Inside a screw jack, this rotating part joins a bevel gear to the ball screw and carries the lifted load. Heights are from the jack's base.
- Screw: 17 mm journal from above with a 5 mm key; its 25 mm shoulder rests at 126 mm. From below, an M10 screw (head 16 x 10 mm) with a 21.6 x 5 mm washer, seated at 18 mm, draws it down.
- Taper bearings, 30 mm bore: at 13 to 30 and 90 to 107 mm.
- Gear, 30 mm bore, key 8 x 7 x 16 mm: at 30 to 47 mm in half the jacks, at 73 to 90 mm in the others. A plain spacer fills the free place. One design must serve both.
- Lip seals for a 28 mm track: at 5.5 to 12.5 and 118 to 125 mm.
- At 60 mm, a pinion's end comes within 20.1 mm of the axis.
- Loads: 10 kN down; 25 kN up and 20 N m if the nut jams.
- 600 a year, each for a million lifts.

Everything here sits on one axis, so the sleeve is turned from 42CrMo4, then nitrided and ground where seals and bearings run.

- **Collar:** 36 mm across, between the two gear places. It passes the load to gear or spacer at under 50 MPa for 10 kN, and clears the pinion by 2.1 mm.
- **Two outer keyways:** one above the collar and one below, so the gear fits either way up.
- **Bore keyway on the opposite side:** an outer keyway leaves 15 - 4 - 8.5 = 2.5 mm of wall over the bore. On the same side, the two keyways would be 0.2 mm apart.
- **Seal tracks:** at 28 mm they are smaller than the 30 mm seats, so bearings and gear slide over without touching them. A 20 degree cone at each end leads the lip on.
- **Recess below:** 22 mm wide and 16 mm deep, it hides washer and screw head. In a jam its floor sees 25,000 / 109 mm² = 230 MPa, one reason for alloy steel.

The model, in OpenSCAD:

```openscad
// Drive sleeve.

$fn = 96;

AXIS_Z = 60;
TIGHT = 0.01;
LIP_ANGLE = 20;  // the cone that leads a lip seal onto its track
LIP_START = 25.3;  // its small end
SLEEVE_D = 30;  // 32006: bore
TAPER_T = 17;  // 32006: width
SPAN = 30;
COLLAR_HALF = 13;
COLLAR_D = 36;
CUP_LOW = AXIS_Z - SPAN - TAPER_T;
CUP_HIGH = AXIS_Z + SPAN + TAPER_T;
MAIN_SEAL_D = 28;  // its tracks are smaller than the seats, so that gear and cones pass clear of them
SLEEVE_LOW = 2;
SLEEVE_TOP = 126;
RECESS_D = 22;
RECESS_Z = 18;
GEAR_KEY = [8, 7, 16];
GEAR_KEY_AT = (COLLAR_HALF + SPAN) / 2;
JOURNAL = 17;
TAIL_KEY_W = 5;
// DIN 6885
GEAR_KEY_DEPTH = 4;  // in the shaft
TAIL_KEY_DEPTH = 2.3;  // in the hub

LIP_LENGTH = (MAIN_SEAL_D - LIP_START) / 2 / tan(LIP_ANGLE);

SLEEVE_OUTSIDE = [
    [LIP_START, SLEEVE_LOW],
    [MAIN_SEAL_D, SLEEVE_LOW + LIP_LENGTH],
    [MAIN_SEAL_D, CUP_LOW],
    [SLEEVE_D + TIGHT, CUP_LOW, 0.5],
    [SLEEVE_D + TIGHT, AXIS_Z - COLLAR_HALF],
    [COLLAR_D, AXIS_Z - COLLAR_HALF, 0.3],
    [COLLAR_D, AXIS_Z + COLLAR_HALF, 0.3],
    [SLEEVE_D + TIGHT, AXIS_Z + COLLAR_HALF],
    [SLEEVE_D + TIGHT, CUP_HIGH, 0.5],
    [MAIN_SEAL_D, CUP_HIGH],
    [MAIN_SEAL_D, SLEEVE_TOP - LIP_LENGTH],
    [LIP_START, SLEEVE_TOP]
];
SLEEVE_INSIDE = [
    [JOURNAL, SLEEVE_TOP, 0.5],
    [JOURNAL, RECESS_Z],
    [RECESS_D, RECESS_Z],
    [RECESS_D, SLEEVE_LOW, 0.5]
];

function on_radius(corner) = [corner[0] / 2, corner[1]];

function toward(from, to, distance) = from + distance * (to - from) / norm(to - from);

// A half section of [diameter, z] corners; a third figure is the chamfer at that corner.
function chamfered(section) = let (n = len(section)) [
    for (i = [0 : n - 1])
        let (corner = section[i], p = on_radius(corner))
            each len(corner) < 3
                ? [p]
                : [for (other = [section[(i + n - 1) % n], section[(i + 1) % n]])
                    toward(p, on_radius(other), corner[2])]
];

module turned(section) {
    rotate_extrude()
        polygon(chamfered(section));
}

// A keyway on the shaft's +X side; a key's length runs along the shaft.
module shaft_keyway(d, key, depth, z) {
    translate([d / 2 - depth, 0, z])
        rotate([0, 90, 0])
            linear_extrude(key[1])
                hull()
                    for (end = [-1, 1])
                        translate([end * (key[2] - key[0]) / 2, 0])
                            circle(d = key[0]);
}

module hub_keyway(d, width, depth) {
    translate([0, -width / 2, -150])
        cube([d / 2 + depth, width, 300]);
}

difference() {
    turned(concat(SLEEVE_OUTSIDE, SLEEVE_INSIDE));
    for (side = [1, -1])  // the gear goes over or under the pinion
        rotate([0, 0, 180])
            shaft_keyway(SLEEVE_D, GEAR_KEY, GEAR_KEY_DEPTH, AXIS_Z + side * GEAR_KEY_AT);
    hub_keyway(JOURNAL, TAIL_KEY_W, TAIL_KEY_DEPTH);
}
```
